An instrument housing needs an upright wall that keeps leaks in its front away from the mains supply in its rear; 1,600 are needed a year. Measured from the middle of the wall's front face and the underside of the 1.5 mm floor, it stands between sills 216 mm apart and under a roof at 398.5 mm, over two 3.4 mm floor holes at x = ±50, 10 mm behind that face; cable grommets for 20 mm holes sit at x = ±50, height 235, and x = 88, height 345. The supply, 159 mm wide and 97 mm high about x = 0 and height 125, stands 29 mm behind the wall with its terminals toward it; at that height 94 mm are free before the wall. Air enters through the floor before the wall and leaves by a fan of 76 mm bore at height 325 in the rear wall, and in half the housings the wall's rear carries four 3.5 W resistors at x = ±15 and ±45, height 320, each with screw holes at (−9.9, −9.15) and (9.9, 9.15) from its centre.

The wall divides, guides air and carries less than 100 g besides the hood described below, which weighs about 0.34 kg, so 1.5 mm galvanised steel is enough and needs no paint. It is laser cut and bent.

At 215 × 394 mm it clears each sill by 0.5 mm and the roof by 3 mm. Flanges of 16 mm on both sides and the foot turn to the rear and stiffen it. The foot holds two M3 clinch nuts, so the screws go in from below.

Eight slots of 120 × 5 mm, from height 90 to 153, open 8 × 595 = 4,760 mm², slightly more than the fan's bore of 4,540 mm². Being low, they make the air rise past the electrics to the fan. A fine jet from a burst tube could pass them, and they lie straight before the mains supply, so slots alone would miss the wall's main need. A hood of the same sheet therefore covers them from the front: one folded strip, 200 mm wide and 25 mm deep inside, from height 165 down to 60, closed in front and at the top, and open below and at the ends. Its mouth of 200 × 25 = 5,000 mm² is larger than the slots.

A straight jet from the floor, 94 mm before the wall, that just clears the hood's lower edge meets the wall at height 60 + 25 × 58.5 / 69 = 81, under the slots' lowest edge at 87.5; one from higher up or farther off meets it lower still. The hood's ends reach 40 mm past the slots, so a jet that slants in from the housing's side, 109.5 mm from the middle, meets the wall at least 36 mm beside them.

Four sealed 3.2 mm blind rivets, set from the rear, hold the hood by a 16 mm flange along its top. A bead of silicone on the flange's upper edge keeps liquid that runs down the wall from creeping behind it.

The resistors' eight nut holes are in every wall, though half the housings don't use them: one piece then serves both. The steel also spreads the resistors' 14 W.

The model, in build123d:

```python
"""Tower bulkhead, drawn with the hood that is riveted to it. Its front face lies at y = 452, and y points to the rear; x and z count from the brief's datum.
NUTS and the sizes above it also serve other sheets of the instrument; only the entry "Tower bulkhead" is used here."""

import math
from collections import namedtuple
from build123d import *

X, Y, Z = Vector(1, 0, 0), Vector(0, 1, 0), Vector(0, 0, 1)
ORIGIN = (0, 0, 0)
Case = namedtuple("Case", "w h d front bow tilt")  # width, height, depth; the front's depth, its bow over the height, the tilt of its brow
TOWER = Case(222, 400, 514, 48, 14, 40)
COMPARTMENT = Case(445, 405, 524, 46, 13, 40)
SAMPLER = Case(445, 343, 488, 48, 12, 25)
OPTICS = Case(444, 159, 463, 40, 8, 25)
SHEET, RELIEF = 1.5, 1.5
SILL = 25
RETURN = 16
SILL_SCREW, EAVE_SCREW, SCREW_END = 12, 14, 40
CLINCH_HOLE = {3: 4.2, 5: 6.4}
GROMMET_HOLE = 20
LOUVRE_W, LOUVRE_PITCH = 5, 9
Rear = namedtuple("Rear", "supplies board fans inlet earth usb")
TOWER_REAR = Rear([(0, 125)], (0, 230), [(0, 325)], (60, 42), (10, 42), (-55, 42))
WIDE_REAR = Rear([(-130, 90)], (25, 98), [(160, 110)], (175, 37), (125, 37), (25, 30))
COMPARTMENT_REAR = WIDE_REAR._replace(supplies=[(-130, 90), (-130, 215)], fans=[(160, 110), (160, 300)])
SAMPLER_REAR = WIDE_REAR._replace(inlet=(-110, 200), earth=(-160, 200), usb=(25, 40))
INLET_SCREWS = 40
USB_SCREWS = 28
TOWER_BULKHEAD_Y, TOWER_GROMMETS = 452, [(-50, 235), (50, 235), (88, 345)]
SLIDE_FRAME_W = 180
SLIDE_T = 10
CARRIER_W = SLIDE_FRAME_W - 2 * SHEET - 2 * SLIDE_T
CARRIER_Z = 10
PANEL_Y = 85
PANEL_SCREWS = [(100, 72), (132, 56)]
FRAME_SCREWS = [(x, y) for x in (-50, 50) for y in (100, 330)]
DEGASSER_SCREWS = 86
DEGASSERS_AT = [(-38, 78), (38, 78)]
TIES_X = 92
TIE_Z = (360, 16)
TOWER_BALLASTS = [(x, 320) for x in (-15, -45, 15, 45)]
HOOD_W, HOOD_DEEP, HOOD_Z = 200, 25, (60, 165)  # depth and upper height are inside sizes
HOOD_RIVETS_X, RIVET_HOLE = (-80, -27, 27, 80), 3.3  # for sealed blind rivets of 3.2
TRAVERSE_CENTRES = 220
Rail = namedtuple("Rail", "length screws")  # the screws count from the middle
TRAVERSE_RAIL, LIFT_RAIL, SYRINGE_RAIL = Rail(220, (-100, -40, 20, 100)), Rail(120, (-50, -10, 50)), Rail(110, (-40, 0, 40))
CARRIAGE = (29, 20, 10)
SENSOR_EYE = 8
DRIP_H = 13
Drip = namedtuple("Drip", "x y w l spigot screws h", defaults=[DRIP_H])  # the middle of the front edge, width, length, the drain's length under it, screws other than the sensor's, and the rim's height
LEAK_Y = 38
TOWER_DRIP = Drip(0, 7, 149, 350, 5.5, [(-50, 344), (50, 344)])
TRANSDUCERS_AT, WASH_PUMP_AT, PANEL_UNIT_SCREWS = [(-52, 215), (-52, 325)], (35, 338), 34
GUARD_SCREWS_Y = (160, 235)
GUARD_SCREW_Z = 72
GUARD_TOP = 313
STAND_Z = 60
STAND_SCREWS = [(165, 50), (315, 50)]
TRAPS_AT = [(-40, 180), (40, 180)]
UNIONS_AT = [(-14, 160), (14, 160)]
CARTRIDGE_PLUGS_AT = [(-62, 178), (-62, 267)]
FRAME_SCREWS_Z = (39, 112, 180, 233, 310)
STRAP_SCREW = (460, 298)
ZONE_Y = (4, 190)
ZONES_Z = [(30, 138), (182, 375)]
ZONE_BULKHEAD_Y = 213.5
ZONE_SENSORS = [(60, 66), (60, 300)]
BALLASTS_AT = [(-10, 390), (-10, 430)]
BALLAST_HOLES = (18.3, 19.8)
LINER_SCREWS_X = 155
LINER_SCREW_DOWN = 16
BULKHEAD_SCREWS_X = 150
SPOOLS_AT = [(-63, 112), (63, 112)]
COLUMNS_Y = (68, 92)
COLUMN_CLIPS_X = 90
GUARDS_AT = [(-100, 116), (100, 116)]
ZONE_DRIP = Drip(0, 14, 332, 170, 26, GUARDS_AT)
DETECTORS_X = 80
DETECTOR_Z = 198
DETECTOR = (120, 80, 88)
DETECTOR_FLANGE = 18
SUPPRESSOR_Z = 66
SUPPRESSOR_SCREWS = (72, 27)
CELL_AT = (-28, 21)
CELL_SCREWS = 22
REMOVER_AT = (32, 16)
DECK_Y = (26, 452)
DECK_Z = 38
DECK_FOOT = 18
DECK_SCREWS_X = 120
SAMPLER_BULKHEAD_Y = 435.5
UPRIGHT_SCREWS_Z = (280, 320)
CAROUSEL_Y = 205
INDEX_R = 50
COVER_LUGS = (60, 135, 200)
COVER_LUG_R = 186
BEAM_Y = 166
BEAM_SCREWS_Z = (256, 326)
UPRIGHT_SCREWS_X = 205
UPRIGHT_L = SAMPLER_BULKHEAD_Y - BEAM_Y - SHEET
UPRIGHT_Y = SAMPLER_BULKHEAD_Y - UPRIGHT_L / 2
TRAVERSE_RAIL_AT, TRAVERSE_PINION_AT, TRAVERSE_SENSOR = (70, 262), (-50, 318), (186, 285)
BRACKET_T = 2
BRACKET_Z = (114, 300)
LIFT_SCREW_X = -20
LIFT_RAIL_Z = 228
LIFT_SENSOR_Z = 276
CLAMP_X = -53
CLAMP_SCREWS_Y = (136, 145)
SYRINGE_TRAVEL = (-15, 45)
SYRINGE_FRAME_X = -157
SYRINGE_COVER = (-117, -64, 3, 195)
SYRINGE_RAIL_AT = (85, 186)
SYRINGE_SENSOR = (66, 204)
PUSHER_Z = 175
PUSHER_H = 18
SYRINGE_COVER_SCREWS = [(35, 150), (35, 225)]
COIL_AT = (80, 180)
SHELF_SCREWS, SYRINGE_STOP_Y, STUD_FLATS = [(36, 234), (64, 234)], 68, 5.5
SAMPLER_DRIP = Drip(0, 3, 426, 425, 5.5, [], 18)
FLOW_CELL_X = -20
OPTICS_DRIP = Drip(FLOW_CELL_X, 19, 38, 98, 5.5, [])


def seat(at, way=Z, across=None):
    """A place whose z points along way."""
    way = Vector(way)
    return Plane(at, x_dir=across or (Y if abs(way.X) > 0.9 else X), z_dir=way).location


def around(x, y, z=0, at=ORIGIN):
    """The corners of a rectangle x by y (or x by z, y by z) about at."""
    a, b, c = at
    return sorted({(a + i * x / 2, b + j * y / 2, c + k * z / 2) for i in (-1, 1) for j in (-1, 1) for k in (-1, 1)})


def polar(r, angle, z=0, at=(0, 0)):
    return at[0] + r * math.cos(math.radians(angle)), at[1] + r * math.sin(math.radians(angle)), z


def pins(points, way, d, length, mode=Mode.ADD):
    with Locations(*[seat(p, way) for p in points]):
        Cylinder(d / 2, length, align=(Align.CENTER, Align.CENTER, Align.MIN), mode=mode)


def holes(points, way, d, depth):
    pins(points, way, d, depth, Mode.SUBTRACT)


def pierce(points, way, d, t=SHEET):
    """Holes through a sheet, from points on either of its faces."""
    holes([Vector(p) - Vector(way) * (t + 0.1) for p in points], way, d, 2 * t + 0.2)


def nut_holes(piece, t=SHEET):
    with Locations(*[seat(p, way) for points, way in NUTS[piece] for p in points]):
        Cylinder(CLINCH_HOLE[3] / 2, t, align=(Align.CENTER, Align.CENTER, Align.MAX), mode=Mode.SUBTRACT)


def slots(points, way, size, radius=1, t=SHEET, across=None):
    """Rounded rectangles through a sheet."""
    with BuildSketch(*[Plane(seat(p, way, across)) for p in points]) as cut:
        SlotOverall(*size) if 2 * radius >= size[1] else RectangleRounded(*size, radius)
    extrude(cut.sketch, amount=t + 0.1, both=True, mode=Mode.SUBTRACT)


def outline(points):
    with BuildSketch() as sketch:
        with BuildLine():
            Polyline(*points, close=True)
        make_face()
    return sketch.sketch


def folded(points, axis, start, end, t=SHEET):
    """A strip folded at right angles with an inner radius of t. points: one of its faces across the axis; the metal lies to their left."""
    corners = [Vector(p) for p in points]
    ways = [(b - a).normalized() for a, b in zip(corners, corners[1:])]
    lefts = [Z.cross(way) * t for way in ways]
    other = [p + shift for p, shift in zip(corners, [lefts[0], *(a + b for a, b in zip(lefts, lefts[1:])), lefts[-1]])]
    with BuildPart() as strip:
        with BuildSketch({"x": Plane.YZ.offset(start), "y": Plane.XZ.offset(-end), "z": Plane.XY.offset(start)}[axis]) as section:
            add(outline(corners + other[::-1]))
            for k, (a, b) in enumerate(zip(ways, ways[1:]), 1):
                outer, inner = (corners[k], other[k]) if a.cross(b).Z > 0 else (other[k], corners[k])
                fillet(section.vertices().sort_by_distance(inner)[0], t)
                fillet(section.vertices().sort_by_distance(outer)[0], 2 * t)
        extrude(amount=end - start)
    return strip.part


def pan(w, d, left=0, right=0, front=0, rear=0, at=Plane.XY):
    """A sheet w by d outside, about x = 0 and from y = 0, with flanges of those heights bent up and the corners relieved."""
    gap = 2 * SHEET + RELIEF
    with BuildPart() as tray:
        add(folded([(-w / 2, left)] * bool(left) + [(-w / 2, 0), (w / 2, 0)] + [(w / 2, right)] * bool(right), "y", gap * bool(front), d - gap * bool(rear)))
        add(folded([(0, front)] * bool(front) + [(0, 0), (d, 0)] + [(d, rear)] * bool(rear), "x", gap * bool(left) - w / 2, w / 2 - gap * bool(right)))
    return tray.part.moved(at.location)


def hanging(y, top):
    """Where a pan lies that stands upright with its flanges to the rear: its own front edge is the top one."""
    return Plane((0, y, top), x_dir=X, z_dir=Y)


def sill_screws(case):
    return [(SCREW_END, SILL_SCREW), (case.d - SCREW_END, SILL_SCREW)]


def eave_screws(case):
    return [(y, case.h - EAVE_SCREW) for y, _ in sill_screws(case)]


def on_side(x, spots):
    return [(x, y, z) for y, z in spots]


def on_wall(y, spots, w=0, h=0):
    """Points on an upright wall: the spots, or patterns w by h about them."""
    return [p for x, z in spots for p in around(w, 0, h, (x, y, z))]


def on_floor(z, spots):
    return [(x, y, z) for x, y in spots]


def rear_screws(case, inside=0):
    return on_wall(case.d - inside, [(0, case.h - EAVE_SCREW)], case.w - 2 * SCREW_END)


def socket_screws(rear, y):
    return on_wall(y, [rear.inlet], INLET_SCREWS) + on_wall(y, [rear.usb], USB_SCREWS)


def ballast_seats(tower):
    """The resistors lie on the compartment's floor, and stand on the rear of a tower's bulkhead."""
    return [seat(p, Y, Z) for p in on_wall(TOWER_BULKHEAD_Y + SHEET, TOWER_BALLASTS)] if tower else [Pos(p) for p in on_floor(SHEET, BALLASTS_AT)]


def ballast_screws(tower, rise):
    return [(at * Pos(p)).position for at in ballast_seats(tower) for p in around(*BALLAST_HOLES, at=(0, 0, rise))[::3]]


def tie_screws(y):
    return on_wall(y, [(0, z) for z in TIE_Z], 2 * TIES_X)


def leak_screw(drip, z=0):
    return drip.x, drip.y + LEAK_Y, z


def drip_screws(drip, z=0):
    return [leak_screw(drip, z), *on_floor(z, drip.screws)]


def bulkhead(w, y, low, high, head=0):
    """An upright pan, screwed down by its lower flange."""
    return pan(w, high - low, RETURN, RETURN, head, RETURN, hanging(y, high))


def bulkhead_screws(y, x, z=0):
    return around(2 * x, 0, at=(0, y + RETURN - 6, z))


def frame_screws():
    return [(RETURN - 6, z) for z in FRAME_SCREWS_Z]


def upright_screws(k):
    """Screws into the gantry's uprights: the lower row for the sides, the upper for the lid."""
    return [(UPRIGHT_Y + s * (UPRIGHT_L / 2 - SILL), UPRIGHT_SCREWS_Z[k]) for s in (-1, 1)]


def deck_screws(z, rise=0):
    """Front and rear in turn. The front foot stands higher, on the leak tray."""
    return [(x, y - DECK_FOOT + 7, z + high) for x in (-DECK_SCREWS_X, DECK_SCREWS_X) for y, high in zip(DECK_Y, (rise, 0))]


def rear_sill_screws(y):
    return on_wall(y, [(0, SILL_SCREW)], SAMPLER.w - 2 * SCREW_END)


def rail_holes(rail, at, z=0):
    return [(at * Pos(x, 0, z)).position for x in rail.screws]


def degasser_screws(y):
    return on_wall(y, DEGASSERS_AT, 0, DEGASSER_SCREWS)


def guard_screws(z=GUARD_SCREW_Z):
    return [(y, z) for y in GUARD_SCREWS_Y]


def lip_screws():
    return guard_screws(GUARD_TOP + RETURN - 6)


def liner_screws(k, y):
    return on_wall(y, [(0, ZONES_Z[k][1] - LINER_SCREW_DOWN)], 2 * LINER_SCREWS_X)


def column_clips():
    return [(s * COLUMN_CLIPS_X, y) for y in COLUMNS_Y for s in (-1, 1)]


def detector_screws(x, y):
    return on_wall(y, [(x, DETECTOR_Z + DETECTOR[2] / 2)], DETECTOR[0] + 2 * DETECTOR_FLANGE - 14)


def cover_screws(z, at=(0, 0)):
    return [polar(COVER_LUG_R, a, z, at) for a in COVER_LUGS]


def upright_feet(z):
    return around(2 * UPRIGHT_SCREWS_X, UPRIGHT_L - 2 * SILL, at=(0, UPRIGHT_Y, z))


def beam_screws(y=BEAM_Y):
    return [(s * UPRIGHT_SCREWS_X, y, z) for s in (-1, 1) for z in BEAM_SCREWS_Z]


def traverse_rail_seat():
    return seat((TRAVERSE_RAIL_AT[0], BEAM_Y, TRAVERSE_RAIL_AT[1]), -Y)


def idler_at():
    return TRAVERSE_PINION_AT[0] + TRAVERSE_CENTRES, BEAM_Y, TRAVERSE_PINION_AT[1]


def syringe_frame_screws(y):
    return [(SYRINGE_FRAME_X - 14, y, z) for z in BEAM_SCREWS_Z]


def bracket_y():
    """The front face of the bracket's web."""
    return BEAM_Y - CARRIAGE[2] - BRACKET_T


def lift_seat(z):
    return seat((LIFT_SCREW_X, bracket_y(), z), -Y, Z)


def clamp_screws(z):
    return [(CLAMP_X, y, z) for y in CLAMP_SCREWS_Y]


def syringe_wall():
    return SYRINGE_FRAME_X + SHEET


def syringe_seat(z):
    return seat((syringe_wall(), SYRINGE_RAIL_AT[0], z), X, Z)


def syringe_stop():
    """A stud that the pusher meets at the bottom of its stroke; at the top it meets the end of its slot."""
    return SYRINGE_STOP_Y, PUSHER_Z - PUSHER_H + SYRINGE_TRAVEL[0] - STUD_FLATS / 2


def inward(x, spots):
    return [(on_side(-x, spots), X), (on_side(x, spots), -X)]


def chassis_nuts(case, rear):
    return [*inward(case.w / 2 - 2 * SHEET, sill_screws(case)), (socket_screws(rear, case.d - SHEET), -Y)]


def panel_nuts(points):
    return [*inward(CARRIER_W / 2 - 2 * SHEET, PANEL_SCREWS), (degasser_screws(PANEL_Y) + points, Y)]


def deck_nuts(z):
    middle = (0, CAROUSEL_Y)
    return bulkhead_screws(SAMPLER_BULKHEAD_Y, BULKHEAD_SCREWS_X, z) + cover_screws(z, middle) + upright_feet(z) + [(0, CAROUSEL_Y + INDEX_R + SENSOR_EYE, z)]


def detector_nuts(y):
    return on_wall(y, [(0, SUPPRESSOR_Z)], *SUPPRESSOR_SCREWS) + on_wall(y, [CELL_AT], 0, CELL_SCREWS) + on_wall(y, [REMOVER_AT])


NUTS = {
    "Tower chassis": [*chassis_nuts(TOWER, TOWER_REAR), (tie_screws(TOWER.d - SHEET), -Y)],
    "Tower top": [*inward(TOWER.w / 2 - 2 * SHEET, eave_screws(TOWER)), (rear_screws(TOWER, 2 * SHEET), -Y)],
    "Tower bulkhead": [(bulkhead_screws(TOWER_BULKHEAD_Y, FRAME_SCREWS[-1][0], 2 * SHEET), Z), (ballast_screws(True, -SHEET), -Y)],
    "Slide frame": [(on_floor(2 * SHEET, FRAME_SCREWS), Z)],
    "Carrier": [(drip_screws(TOWER_DRIP, CARRIER_Z), -Z), *inward(CARRIER_W / 2 - SHEET, guard_screws())],
    "Pump panel": panel_nuts(on_wall(PANEL_Y, [*TRANSDUCERS_AT, WASH_PUMP_AT], PANEL_UNIT_SCREWS)),
    "Generator panel": panel_nuts(on_wall(PANEL_Y, TRAPS_AT + UNIONS_AT)),
    "Cartridge stand": [*inward(CARRIER_W / 2 - 2 * SHEET, STAND_SCREWS), (on_floor(STAND_Z - SHEET, CARTRIDGE_PLUGS_AT), -Z)],
    "Drive wall": [(on_side(CARRIER_W / 2 - SHEET, lip_screws()), -X)],
    "Compartment chassis": [*chassis_nuts(COMPARTMENT, COMPARTMENT_REAR), (ballast_screws(False, -SHEET), -Z)],
    "Compartment top": [(rear_screws(COMPARTMENT, 2 * SHEET), -Y)],
    "Seam strap": [(on_side(SHEET / 2, [STRAP_SCREW]), X)],
    "Compartment frame": inward(COMPARTMENT.w / 2 - 2 * SHEET, frame_screws()),
    "Zone bulkhead": [(bulkhead_screws(ZONE_BULKHEAD_Y, BULKHEAD_SCREWS_X, 2 * SHEET), Z), (bulkhead_screws(ZONE_BULKHEAD_Y, BULKHEAD_SCREWS_X, COMPARTMENT.h - 2 * SHEET), -Z),
                      (liner_screws(0, ZONE_BULKHEAD_Y + SHEET) + liner_screws(1, ZONE_BULKHEAD_Y + SHEET), Y)],
    "Lower liner": [(on_wall(ZONE_Y[1], [ZONE_SENSORS[0], *SPOOLS_AT]), Y), (on_floor(ZONES_Z[0][0], column_clips()) + drip_screws(ZONE_DRIP, ZONES_Z[0][0]), -Z)],
    "Upper liner": [(on_wall(ZONE_Y[1], [ZONE_SENSORS[1]]) + detector_screws(-DETECTORS_X, ZONE_Y[1]) + detector_screws(DETECTORS_X, ZONE_Y[1]), Y), (drip_screws(ZONE_DRIP, ZONES_Z[1][0]), -Z)],
    "Detector housing": [(detector_nuts(SHEET - DETECTOR[1]), Y)],
    "Sampler chassis": [*inward(SAMPLER.w / 2 - 2 * SHEET, sill_screws(SAMPLER)), (rear_sill_screws(SAMPLER.d - 2 * SHEET), -Y), (drip_screws(SAMPLER_DRIP), -Z)],
    "Sampler rear panel": [(socket_screws(SAMPLER_REAR, SAMPLER.d - SHEET), -Y)],
    "Sampler lid": [(rear_screws(SAMPLER, 2 * SHEET), -Y)],
    "Deck": [(deck_screws(2 * SHEET, SAMPLER_DRIP.h), Z), (deck_nuts(DECK_Z - SHEET), -Z)],
    "Upright": [(on_side(SAMPLER.w / 2 - 2 * SHEET, upright_screws(0) + upright_screws(1)), -X), (beam_screws(BEAM_Y + 2 * SHEET)[2:], Y), (beam_screws(SAMPLER_BULKHEAD_Y - SHEET)[2:], -Y)],
    "Beam": [(rail_holes(TRAVERSE_RAIL, traverse_rail_seat(), -SHEET) + syringe_frame_screws(BEAM_Y + SHEET) + on_wall(BEAM_Y + SHEET, [TRAVERSE_SENSOR, idler_at()[::2]]), Y)],
    "Needle bracket": [(clamp_screws(BRACKET_Z[1] - BRACKET_T), -Z), (rail_holes(LIFT_RAIL, lift_seat(LIFT_RAIL_Z), -BRACKET_T) + [(0, bracket_y() + BRACKET_T, LIFT_SENSOR_Z)], Y)],
    "Syringe frame": [(rail_holes(SYRINGE_RAIL, syringe_seat(SYRINGE_RAIL_AT[1]), -SHEET) + on_side(SYRINGE_FRAME_X, [SYRINGE_SENSOR, syringe_stop()]) + on_side(SYRINGE_COVER[1] - 2 * SHEET, SYRINGE_COVER_SCREWS), -X)],
    "Motor shelf": [(on_side(syringe_wall() + SHEET, SHELF_SCREWS), X)],
    "Syringe cover": [(on_side(SYRINGE_COVER[1] - SHEET, [COIL_AT]), -X)],
    "Optics chassis": [*chassis_nuts(OPTICS, WIDE_REAR), (drip_screws(OPTICS_DRIP), -Z)],
    "Optics bulkhead": [(bulkhead_screws(0, BULKHEAD_SCREWS_X, 2 * SHEET), Z)],
}

with BuildPart() as sheet:
    add(bulkhead(TOWER.w - 4 * SHEET - 1, TOWER_BULKHEAD_Y, SHEET, TOWER.h - 3 * SHEET))
    nut_holes("Tower bulkhead")
    pierce(on_wall(TOWER_BULKHEAD_Y, TOWER_GROMMETS), Y, GROMMET_HOLE)
    slots([(0, TOWER_BULKHEAD_Y, 90 + k * LOUVRE_PITCH) for k in range(8)], Y, (120, LOUVRE_W), LOUVRE_W / 2)
    # The hood keeps jets from the slots; its rivets pass its upper flange and the wall
    (low, high), front = HOOD_Z, TOWER_BULKHEAD_Y - HOOD_DEEP
    add(folded([(front, low), (front, high), (TOWER_BULKHEAD_Y, high), (TOWER_BULKHEAD_Y, high + RETURN)], "x", -HOOD_W / 2, HOOD_W / 2))
    pierce(on_wall(TOWER_BULKHEAD_Y, [(x, high + RETURN - 6) for x in HOOD_RIVETS_X]), Y, RIVET_HOLE)

result = sheet.part
```
